- Right side of the weatherproof cover of a rescue robot. Datum: outer face, mid-length, at the foot; x forward, z up.
- All screw rows lie 14 mm inboard.
- Deck below: M4 at x ±70, ±135, ±285.
- End panels, on 1 mm gaskets, meet it at x ±315.5: M4 at z 33 in front and 49 behind.
- The roof's outer face rises 4° from z 101 at x -318 to a ridge at x 122, then falls 18°. Sheet and gasket take 2.5 mm. M4 at 130, 227 and 421 mm up the slope from the rear edge, and 50, 100 and 150 mm down from the ridge. M8 lifting eyes at 33 and 324 mm.
- Side camera at x 122, z 101: 18 mm hood, screws 17.5 mm either side. A dome over it is glued to the outer face by a rim 53 mm across.
- The lid's frame starts 34 mm inboard.
- Loads: 143 N upward on the roof edge, 94 mm up the slope from the rear, or 98 N at the front eye.
- Rain and dust; 20 a year.

Every neighbour needs a flat land to seal on, so the wall is a five-sided face with a flange folded inward along each edge. Laser and press brake make it from one sheet of 1.5 mm 5052, without welding.

All flanges are 28 mm wide. That puts the screw row in the middle, leaves gasket on both sides of each screw, and stays 6 mm clear of the lid's frame. The M4 holes are 5.4 mm for press-in nuts, because a spanner hardly reaches these edges once the cover is shut. The eyes get plain 9 mm holes.

The 143 N pull lies between the fixings at 33 and 130 mm, and the screw at 130 mm takes 61/97 of it, 90 N. It bends the top flange on a 14 mm lever. Spread at 45° from the 8 mm nut, it loads 36 mm of the bend: 1,260 N mm / 13.5 mm³ = 93 MPa. The front eye's 98 N spreads from at least the 13 mm of its nut, over 41 mm: 1,372 N mm / 15.4 mm³ = 89 MPa. Both stay well below the yield of 5052-H32, at least 160 MPa.

Each flange stops 1 mm short of its corner, so the bends do not tear into each other. Sealant fills these gaps.

The camera's three holes lie at z 97, 4 mm below the place in the brief, to give its dome a full flat land. The dome's rim reaches 26.5 mm from the centre. At z 101 the face is flat only to 23.8 mm toward the nose edge, and the rim would hang 2.7 mm over the bend. At z 97 it is flat to 27.6 mm. The designer of camera and dome is asked to lower both by the same 4 mm.

The model, in CadQuery:

```python
"""Right wall, as it stands on the robot. The brief's datum lies at x 0, y -160, z 211 here."""

from math import cos, radians, sin, sqrt, tan
import cadquery as cq

THICK = 2
THIN = 1.5
GASKET = 1
CLEAR = {2.5: 2.9, 3: 3.4, 4: 4.5, 5: 5.5, 6: 6.6, 8: 9}  # screw: clearance hole
CLINCH = {3: (6.3, 1.5, 4.2), 4: (7.9, 2, 5.4), 5: (8.7, 2, 6.4)}  # nut: body, height, shank
DECK_Z = 210
SHELL_X, SHELL_Y, SHELL_BASE = 318, 160, DECK_Z + GASKET
REAR_TOP, RIDGE_X, ROOF_SLOPE, NOSE_SLOPE = 312, 122, 4, 18
RIDGE_Z = REAR_TOP + (SHELL_X + RIDGE_X) * tan(radians(ROOF_SLOPE))
WALL_FLANGE = 28
SEAM_Y, SEAM_START, SEAM_PITCH = 146, 33, 97  # one row along each edge of the roof
EYES = [(SEAM_START + k * SEAM_PITCH, -SEAM_Y) for k in (0, 3)]
ROOF_SCREWS = [(SEAM_START + k * SEAM_PITCH, -SEAM_Y) for k in (1, 2, 4)]
NOSE_SCREWS = [(k * 50, -SEAM_Y) for k in (1, 2, 3)]
END_SCREW_Z = {"front": 244, "rear": 260}
WALL_FEET = [(s * x, -SEAM_Y) for x in (70, 135, 285) for s in (1, -1)]
CORNER_RELIEF = 1
DOME_X = RIDGE_X
DOME_Z = 308  # low enough for the dome's rim, 53 across, to clear the bend at the nose edge
HOOD_D = 18
HOLDER_SCREW_X = 17.5


def sloped(origin, angle):
    """A plane that rises by angle towards +x."""
    a = radians(angle)
    return cq.Plane(origin=origin, xDir=(cos(a), 0, sin(a)), normal=(-sin(a), 0, cos(a)))


ROOF = sloped((-SHELL_X, 0, REAR_TOP), ROOF_SLOPE)
NOSE = sloped((RIDGE_X, 0, RIDGE_Z), -NOSE_SLOPE)
ENDS = {
    "front": cq.Plane(origin=(SHELL_X, 0, 0), xDir=(0, 1, 0), normal=(1, 0, 0)),
    "rear": cq.Plane(origin=(-SHELL_X, 0, 0), xDir=(0, -1, 0), normal=(-1, 0, 0)),
}


def roof_z(x, drop):
    """Height of a line that lies drop below the roof's outer face."""
    return min(RIDGE_Z + (x - RIDGE_X) * tan(radians(a)) - drop / cos(radians(a)) for a in (ROOF_SLOPE, -NOSE_SLOPE))


def holes(plane, points, d, reach=2 * THICK + 1):
    return cq.Workplane(plane).pushPoints(points).circle(d / 2).extrude(reach, both=True)


def flange(a, b, t, width):
    """A plain flange on the outer edge a to b, width from the outside corner."""
    along = (b - a).normalized()
    outward = along.cross(cq.Vector(0, -1, 0))
    r, k = 2 * t, sqrt(0.5)  # outer bend radius; the inner one is t
    return (
        cq.Workplane(cq.Plane(origin=a, xDir=outward, normal=along))
        .moveTo(0, 0)
        .threePointArc((r * k, r - r * k), (r, r))
        .lineTo(r, width)
        .lineTo(t, width)
        .lineTo(t, r)
        .threePointArc((t * k, r - t * k), (0, t))
        .close()
        .extrude((b - a).Length)
    )


def wall_corners():
    """Of a wall's flat face, from the rear foot forward."""
    drop = THIN + GASKET + 2 * THIN
    x, low = SHELL_X - drop, SHELL_BASE + 2 * THIN
    rear, nose = radians(ROOF_SLOPE), radians(NOSE_SLOPE)
    ridge = RIDGE_X - drop * (1 / cos(nose) - 1 / cos(rear)) / (tan(rear) + tan(nose))
    points = [(-x, low), (x, low), *((at, roof_z(at, drop)) for at in (x, ridge, -x))]
    return [cq.Vector(px, -SHELL_Y, pz) for px, pz in points]


t, corners = THIN, wall_corners()
wall = (
    cq.Workplane("XZ", origin=(0, t - SHELL_Y, 0))
    .polyline([(c.x, c.z) for c in corners])
    .close()
    .extrude(t)
)
for a, b in zip(corners, corners[1:] + corners[:1]):
    relief = (b - a).normalized() * CORNER_RELIEF
    wall = wall.union(flange(a + relief, b - relief, t, WALL_FLANGE))

camera = cq.Plane(origin=(DOME_X, t - SHELL_Y, DOME_Z), xDir=(1, 0, 0), normal=(0, -1, 0))
result = (
    wall.cut(holes(cq.Plane(origin=(0, 0, SHELL_BASE)), WALL_FEET, CLINCH[4][2]))
    .cut(holes(ROOF, ROOF_SCREWS, CLINCH[4][2]))
    .cut(holes(ROOF, EYES, CLEAR[8]))
    .cut(holes(NOSE, NOSE_SCREWS, CLINCH[4][2]))
    .cut(holes(ENDS["front"], [(-SEAM_Y, END_SCREW_Z["front"])], CLINCH[4][2]))
    .cut(holes(ENDS["rear"], [(SEAM_Y, END_SCREW_Z["rear"])], CLINCH[4][2]))
    .cut(holes(camera, [(0, 0)], HOOD_D + 0.4))
    .cut(holes(camera, [(HOLDER_SCREW_X, 0), (-HOLDER_SCREW_X, 0)], 2.5))
)
```
